This is the hinged hatch over a quadcopter's battery, opened by hand at every change, in rain too. Datum: centreline, midway between the rotors, at roof height; y aft, z up. 150 a year.

- Roof section: flat to x = ±40, then falling 7 mm to x = ±57.3.
- Nose cover ends at y = -104.5. Its rain gutter runs from y = -108 to -98.5, underside at z = -5. A foam gasket on it, y = -102.5 to -98.5, tops out 1.4 mm below the roof.
- Hinge: 3 mm pins at y = -118, z = -6, in lugs with inner faces at x = ±18.3. It must open 110° and stay there.
- Tail cover's edge: y = 128.6 to x = ±40, then slanting to y = 112.6 at x = ±58.3.
- Side plates: outer faces at x = ±55. Fairing tops: z = -15, falling at about 45° behind y = 16.
- Latch: 8 × 10 mm stem at y = 111, sliding 5 mm forward; its knob's foot, 24 mm wide and from y = 97 to 121 when shut, sits 0.6 mm deep in the roof; spring 3.6 mm in diameter, front end at y = 88, z = -5.2.
- Battery straps reach z = -10.8.
- Upper deck: top at z = -21, with an opening for the hinge arm to x = ±27, from y = -139 to -89.

The hinge pins lie ahead of the gutter and the hatch behind it, so the hinge arm has to pass underneath. I make it a gooseneck: an arc of 21 to 26 mm radius about the pins. The gutter and its gasket reach 20 mm from the pins, so about 1 mm stays free through the whole swing. The 5 mm spoke that joins arc and pins meets the gutter's underside at 110° and is the open stop. The neck is 36 mm wide and fits between the lugs with 0.3 mm a side.

A curved neck under a thin shell would need a complicated mould. I print it in PA12 powder and paint it.

The shell is 2 mm thick and follows the roof section; the sunk panel on top and the latch's track leave 1.4 mm, the grip grooves 1.3 mm. Two ribs, 3 mm wide, carry the hinge load aft. The shell's underside presses the gasket down by 0.6 mm. The skirt stops 1 mm above the fairings and reaches lower where they fall away. A slot guides the latch stem, a small block seats its spring, and grooves in the flanks give wet fingers a grip.

The part in build123d (millimetres):

```python
"""Lid. The origin lies 337 mm below the brief's datum, so the roof is at z = 337."""

import math
from build123d import *

SIDES = (1, -1)
PLATE = 2
INNER = 53  # half the width between the side plates
OUTER = INNER + PLATE
WALL, PLAY = 2, 0.3
SKIN = OUTER + PLAY + WALL
ROOF_Z, ROOF_X, SHOULDER_Z, SKIRT_Z = 337, 40, 330, 323
SEAM_Y, SEAM = -104, 1
LID_END = [(SKIN + 1, 112), (ROOF_X, 128)]
LID_PIVOT, LID_PIN, LID_OPEN = (-118, 331), (3, 20), 110  # it rests open, past centre
LID_NECK = 18
LID_NECK_R, LID_SPOKE = (21, 26), 5
GUTTER_Y, GUTTER_DROP = (-108, -98.5), (3.4, 5)  # under the lid's seam; its floor and its underside below the roof
KNOB_Y, KNOB_STEM, KNOB_TRAVEL = 111, (8, 10), 5
KNOB_PLAN, KNOB_TRACK = [(7, -14), (12, -9), (12, 10)], 0.6
BOLT_Z = (329, ROOF_Z - WALL - PLAY)
LID_SPRING_Y, LID_SPRING_Z = (88, 104), 331.8
CUT = Mode.SUBTRACT


def ring(radius, count, start=45):
    return [(radius * math.cos(math.radians(start + k * 360 / count)), radius * math.sin(math.radians(start + k * 360 / count))) for k in range(count)]


def both(half):
    """An outline from its port half."""
    return half + [(-x, y) for x, y in reversed(half)]


def pad(plane, points, amount, mode=Mode.ADD, r=0, two_ways=False):
    """Extrudes a polygon, its corners rounded by r."""
    with BuildSketch(plane) as outline:
        Polygon(*points, align=None)
        if r:
            fillet(outline.vertices(), r)
    extrude(outline.sketch, amount, dir=plane.z_dir, both=two_ways, mode=mode)


def slab(centres, size, z, mode=Mode.ADD, r=0, plane=Plane.XY):
    """Extrudes rectangles from z[0] to z[1]."""
    with BuildSketch(plane.offset(z[0])) as outline:
        with Locations(*centres):
            RectangleRounded(*size, r) if r else Rectangle(*size)
    extrude(outline.sketch, z[1] - z[0], dir=plane.z_dir, mode=mode)


def discs(centres, d, z, mode=Mode.ADD, plane=Plane.XY):
    """Extrudes circles from z[0] to z[1]: bosses, or holes."""
    with BuildSketch(plane.offset(z[0])) as outline:
        with Locations(*centres):
            Circle(d / 2)
    extrude(outline.sketch, z[1] - z[0], dir=plane.z_dir, mode=mode)


def block(x, y, z, mode=Mode.ADD):
    with Locations((sum(x) / 2, sum(y) / 2, sum(z) / 2)):
        Box(abs(x[1] - x[0]), abs(y[1] - y[0]), abs(z[1] - z[0]), mode=mode)


def lid_plan(gap):
    return both([(SKIN + 1, SEAM_Y), *((x, y + gap) for x, y in LID_END)])


inside, (near, far) = OUTER + PLAY, LID_NECK_R
stop = (GUTTER_Y[0] - LID_PIVOT[0], ROOF_Z - GUTTER_DROP[1] - LID_PIVOT[1])
spoke = math.degrees(math.atan2(stop[1], stop[0]) - math.asin(LID_SPOKE / 2 / math.hypot(*stop))) - LID_OPEN
with BuildPart() as lid:
    pad(Plane.XZ.offset(-130), both([(SKIN, 312), (SKIN, SHOULDER_Z), (ROOF_X, ROOF_Z)]), 130 - SEAM_Y - SEAM / 2)
    pad(Plane.XZ.offset(-130), both([(inside, 311), (inside, SHOULDER_Z - 1.4), (ROOF_X - 0.4, ROOF_Z - WALL)]), 240, CUT)
    pad(Plane.XY.offset(300), lid_plan(0), 50, Mode.INTERSECT)
    pad(Plane.YZ, [(SEAM_Y, SKIRT_Z), (20, SKIRT_Z), (34, 311), (SEAM_Y, 311)], 60, CUT, two_ways=True)  # over the fairings
    pad(Plane.YZ, [(108, 311), (114, 329), (116, 329), (116, 311)], 60, CUT, two_ways=True)
    pad(Plane.XY.offset(ROOF_Z - 0.6), both([(22, -92), (29, -83), (29, 66), (22, 76)]), 1, CUT)  # sunk panel
    for s in SIDES:  # grips
        slab([(80, z) for z in (316.5, 321, 325.5)], (54, 2), (s * (SKIN - 0.7), s * SKIN), CUT, 0.9, Plane.YZ)
        discs([(41, 321)], 10, (s * (SKIN - 0.7), s * SKIN), CUT, Plane.YZ)
    with BuildSketch(Plane.YZ.shift_origin((0, *LID_PIVOT))):  # gooseneck hinge
        Circle(far)
        Circle(near, mode=CUT)
        Polygon((0, 0), *ring(2 * far, 1, spoke), (2 * far, -2 * far), (2 * far, 4.5), (near - 2, 4.5), align=None, mode=Mode.INTERSECT)
        with Locations(Rot(0, 0, spoke)):  # the spoke stops under the gutter
            Rectangle(far - 0.5, LID_SPOKE, align=(Align.MIN, Align.CENTER))
        Circle(3.5)
        Circle(LID_PIN[0] / 2 + 0.15, mode=CUT)
    extrude(amount=LID_NECK, both=True)
    block((-LID_NECK, LID_NECK), (LID_PIVOT[0] + near + 0.5, -80), (331, ROOF_Z - 1))  # its root runs out into two ribs
    slab([(s * (LID_NECK - 1.5), 10) for s in SIDES], (3, 180), (331, ROOF_Z - 1))
    slab([(0, KNOB_Y - KNOB_TRAVEL / 2)], (KNOB_STEM[0] + 2 * PLAY, KNOB_STEM[1] + KNOB_TRAVEL), (330, ROOF_Z), CUT)
    track = [(x + PLAY, KNOB_Y + y + (PLAY if y > 0 else -KNOB_TRAVEL - PLAY)) for x, y in KNOB_PLAN]
    pad(Plane.XY.offset(ROOF_Z - KNOB_TRACK), both(track), KNOB_TRACK, CUT)
    block((-5, 5), (LID_SPRING_Y[0] - 2, LID_SPRING_Y[0] + 6), (BOLT_Z[0] - 0.6, ROOF_Z - 1))  # the spring's seat
    discs([(0, LID_SPRING_Z)], 4.4, (-LID_SPRING_Y[0] - 6, -LID_SPRING_Y[0]), CUT, Plane.XZ)

result = lid.part
```
